Three places among the levers of a plug-in breaker unit need the same pivot. It is fixed for good in one steel plate and carries or drives another.

Taking the fixed plate's face as zero: the plate lies behind it, 2.5 mm thick with a 5 mm hole, open at the back for a riveting tool. The moving plate lies from 0.5 to 3.0 in front, with a round hole or a slot 7 mm wide. It must turn or slide freely and not come off.

The worst load is sideways. When an interlock bars the handle against a 150 N hand, 650 N acts at the middle of the moving plate. The pivots are greased and work indoors. With three in each unit, we use 9,000 a year.

At 9,000 a year, a small stepped pin with a head is a cold-heading job: no chips, and a steel (C10C) soft enough to stake. It is zinc plated first.

The tail is 5 mm, to fill the plate's hole, and its end is staked to a head 7 mm across and 1.2 thick. The shoulder is 6.8 mm in the 7 mm hole or slot. It is 3.2 mm long, so the moving plate, whose face is at 3.0, is never pinched when the tail is staked. The 11 mm head overlaps a 7 mm slot by 2 mm on each side.

The 650 N acts 1.75 mm from the fixed plate. Counting only the 5 mm tail, bending is 650 x 1.75 / 12.3 = 93 MPa and shear 650 / 19.6 = 33 MPa. Both are low for headed steel, and the shoulder's seat on the plate helps further.

The part in OpenSCAD (millimetres):

```openscad
// Lever rivet.

$fn = 96;

LINK = 2.5;
PIVOT = 6.8;
TAIL = 5;
SHOULDER = 3;
UPSET = 1.2;                // the head that staking leaves on a tail
UPSET_D = 7;


// A turned piece along z: each step is [diameter, where it ends].
module stepped(start, steps) {
    last = len(steps) - 1;
    rotate_extrude()
        polygon([
            [0, start],
            for (i = [0 : last])
                let (r = steps[i][0] / 2, z = i == 0 ? start : steps[i - 1][1])
                    each [[r, z], [r, steps[i][1]]],
            [0, steps[last][1]]
        ]);
}


module shoulder_rivet(grip) {
    stepped(-grip - UPSET, [
        [UPSET_D, -grip],
        [TAIL, 0],
        [PIVOT, SHOULDER + 0.2],
        [11, SHOULDER + 1.5]
    ]);
}


shoulder_rivet(LINK);
```
